One of two frames that hold a combat robot's rotor; two a year. Coordinates: y rearward from the hull's front edge, z from the floor. The inner face is the thickness datum.

- A fixed 10 mm h6 shaft at (3, 49) enters 3.5 mm and is held by an M4 end screw. Hits put an estimated 8 to 17 kN on it here.
- Hull opening allows 8.2 mm of thickness.
- Motor bracket on the inner face: M4 screws at (23, 35) and (37, 35), with 2 mm of travel in y.
- Armour block outside: two M4 screws from inside at (8.7, 24.5) and (9.4, 34.4).
- M3 screws from below: skid at y 0 and 15, z 9.5; floor plate at y 33 and 42, z 4.5.
- Guard on the rear edge, y 46.5: M3 at z 43. All five M3 screws lie 4 mm from the inner face.
- An M4 locking screw enters from inside at (24.6, 62.5).
- The top, near z 80, takes the ground when overturned.

Rotor hits, threads in the edges and an accurate shaft seat call for solid metal. I mill the upright from 8 mm aluminium 7075-T6.

The seat is bored 10.02 mm and 3.5 mm deep. A 13 mm recess, 3.3 mm deep from outside, hides the end washer and leaves a 1.2 mm floor for the screw to clamp against the shaft. After chamfers the seat bears on 10 × 2.9 = 29 mm²: 276 MPa at 8 kN, but 586 MPa at 17 kN. The hardest hits can therefore mark it, and it needs inspection.

A pocket 6 mm deep saves mass and sinks the bracket screws' heads; its corners suit a cutter of 7 mm or less. Slots 4.2 mm wide give the bracket its 2 mm travel. Armour screws are countersunk flush inside, clear of the rotor. M3 edge threads are 8 mm deep, and the locking thread is blind. The crest's corners are rounded, but for the front one at (-4.5, 61.5).

CAD program (CadQuery, mm):

```python
"""Left upright. It lies on its inner face: x and y here are the brief's y and z, and z runs outward from that face."""

from math import cos, radians, sin, tan
import cadquery as cq

LEAN, FRONT_Z = 4, 1  # the front leans back from its lower edge
BASE_Z, BASE_T = 3, 1.5
FLOOR_Z = BASE_Z + BASE_T
WALL = 3
BOLT_UP = 29
BOLT_PITCH_UP = 10
BLOCK_T = 8
UPRIGHT_T = 8
UPRIGHT_NOSE, UPRIGHT_BACK, UPRIGHT_SOLE = -8, 46.5, 9.5
UPRIGHT_CREST = [(46.5, 52), (56.5, 73.5), (50, 79.5), (18, 80.5), (-4.5, 61.5)]  # y, z
BROW_R, CREST_R = 16, 3
HEEL_Y, HEEL_RAMP, HEEL_SCREW_Y, HEEL_R, UPRIGHT_TAP = 28, 2.5, (33, 42), 3.5, 8
UPRIGHT = [(UPRIGHT_NOSE, UPRIGHT_SOLE), (HEEL_Y - HEEL_RAMP, UPRIGHT_SOLE), (HEEL_Y, FLOOR_Z), (UPRIGHT_BACK, FLOOR_Z), *UPRIGHT_CREST]
POCKET, POCKET_R, POCKET_DEPTH = [(15, 23), (23, 13), (29, 17), (43.5, 17), (43.5, 39.5), (34, 39.5), (34, 51), (15, 51)], 3.5, 6
SKID_SCREW_Y = (0, 15)
GUARD_SCREW_Z = 43
LOCK_R, LOCK_ANGLE, LOCK_TAP = 25.5, 32, 4.5
ROTOR_Y, ROTOR_Z = 3, 49
SHAFT_D = 10
SHAFT_SINK = 3.3
SEAT_D, SEAT_DEPTH = SHAFT_D + 0.02, 3.5  # bored F7 for the h6 shaft; the end screws draw the shaft onto the seats' floors, so that it spaces the uprights
END_RECESS_D = 13
MOTOR_Z = 25
BRACKET_W = 28
LUG_H = 8
LUG_Y = (23, 37)
LUG_SLOT = 4.2
LUG_Z = MOTOR_Z + (BRACKET_W - LUG_H) / 2
TENSION = 2
CLEAR = {2: 2.4, 3: 3.4, 4: 4.5}
PITCH = {2: 0.4, 3: 0.5, 4: 0.7, 5: 0.8}
SUNK_HEAD = {3: 6.72, 4: 8.96}
LEAD_IN = 0.3
SIDES = (1, -1)


def sloped(y, z, fall):
    """A plane through y, z that falls toward the rear; its own y runs along the slope."""
    return cq.Plane((0, y, z), (1, 0, 0), (0, sin(radians(fall)), cos(radians(fall))))


def on(plane, along, out=0):
    """The y and z of a point on a sloped plane."""
    p = plane.toWorldCoords((0, along, out))
    return p.y, p.z


def polar(r, angle):
    return r * cos(radians(angle)), r * sin(radians(angle))


FRONT = sloped(0, FRONT_Z, LEAN - 90)
BLOCK_SCREWS = [on(FRONT, BOLT_UP + j * BOLT_PITCH_UP / 2, -WALL - BLOCK_T / 2) for j in SIDES]
LOCK_AT = tuple(a + b for a, b in zip((ROTOR_Y, ROTOR_Z), polar(LOCK_R, LOCK_ANGLE)))


def tapped_hole(place, d, depth, run_on=3):
    """A blind thread, with the tap drill running on some pitches and ending in its point."""
    core, end = (d - PITCH[d]) / 2, depth + run_on * PITCH[d]
    hole = (
        cq.Workplane("XZ")
        .polyline([(0, 0), (0, -end - core / tan(radians(59))), (core, -end), (core, -depth), (d / 2, -depth), (d / 2, 0)])
        .close()
        .revolve(360, (0, 0), (0, 1))
    )
    return cq.Workplane(obj=hole.val().moved(place.location))


def upright_taps():
    """The mouths of the M3 threads in the upright's edges."""
    soles = [(y, UPRIGHT_SOLE) for y in SKID_SCREW_Y] + [(y, FLOOR_Z) for y in HEEL_SCREW_Y]
    return [cq.Plane((y, z, UPRIGHT_T / 2), (1, 0, 0), (0, -1, 0)) for y, z in soles] + [
        cq.Plane((UPRIGHT_BACK, GUARD_SCREW_Z, UPRIGHT_T / 2), (0, 1, 0), (1, 0, 0))
    ]


plate = cq.Workplane("XY").polyline(UPRIGHT).close().extrude(UPRIGHT_T)
for (y, z), r in [
    (UPRIGHT[1], HEEL_R),
    (UPRIGHT_CREST[0], HEEL_R),
    (UPRIGHT_CREST[1], CREST_R),
    (UPRIGHT_CREST[2], CREST_R),
    (UPRIGHT_CREST[3], BROW_R),
]:
    plate = plate.edges(cq.selectors.NearestToPointSelector((y, z, UPRIGHT_T / 2))).fillet(r)

pocket = (
    cq.Workplane("XY", origin=(0, 0, UPRIGHT_T - POCKET_DEPTH))
    .polyline(POCKET)
    .close()
    .extrude(POCKET_DEPTH)
    .edges("|Z")
    .fillet(POCKET_R)
)
plate = plate.cut(pocket)

plate = (
    plate.faces(">Z")
    .workplane(origin=(0, 0, 0))
    # the motor bracket slides in these to tension the belt
    .pushPoints([(y, LUG_Z) for y in LUG_Y])
    .slot2D(TENSION + LUG_SLOT, LUG_SLOT)
    .cutThruAll()
    .pushPoints([(ROTOR_Y, ROTOR_Z)])
    .cboreHole(CLEAR[4], END_RECESS_D, SHAFT_SINK)
)

# the inner face is seen from below, with its local y reversed
plate = (
    plate.faces("<Z")
    .workplane(origin=(0, 0, 0))
    .pushPoints([(ROTOR_Y, -ROTOR_Z)])
    .cskHole(SEAT_D, SEAT_D + 2 * LEAD_IN, 90, SEAT_DEPTH)
    .pushPoints([(y, -z) for y, z in BLOCK_SCREWS])
    .cskHole(CLEAR[4], SUNK_HEAD[4], 90)
)

for place in upright_taps():
    plate = plate.cut(tapped_hole(place, 3, UPRIGHT_TAP))
# the lock's thread
plate = plate.cut(tapped_hole(cq.Plane((*LOCK_AT, 0), (1, 0, 0), (0, 0, -1)), 4, LOCK_TAP, 2))

result = plate
```
